- A pad between a 48 kg battery and its sheet-metal tray in a field robot. It stops chafing and keeps the battery from sliding. Two are used.
- Battery underside: 270 x 520 mm, with edges rounded to 6 mm.
- Tray floor: 272 x 522 mm inside, with 4 mm bend radii at its lips.
- Two 50 mm wide beams support the tray from below. They run along the 520 mm side, centred 110 mm either side of the battery's middle.
- Bars over those beams press the battery down with 10 kN in all.
- Vibration, bumps to 3 g, some damp.
- It must stay in place while the battery is lowered in.
- 20 a year.

The clamping force should run straight down into the beams and not bend the tray between them. So each pad is a strip over one beam, 30 × 480 mm, where a full sheet would also press on unsupported floor.

Centred 110 mm from the middle, a 30 mm strip ends at 125 mm. The battery's flat underside ends at 129. Lengthwise, 240 mm also stays inside the flat, which ends at 254. The strip therefore never bears on a rounded edge or climbs the tray's bends.

Pressure is 10,000 N / (2 × 30 × 480 mm²) = 0.35 MPa. Foam would collapse under that and let the clamp go slack, so the material is solid EPDM, 3 mm thick, which also stands damp. An adhesive back holds it during loading. It is laser-cut from sheet with 2 mm corners and needs no tool.

The model, in CadQuery:

```python
"""Battery mat."""

import cadquery as cq

MAT_W = 30
MAT_L = 480
MAT_T = 3

result = (
    cq.Workplane("XY")
    .box(MAT_W, MAT_L, MAT_T, centered=(True, True, False))
    .edges("|Z")
    .fillet(2)
)
```
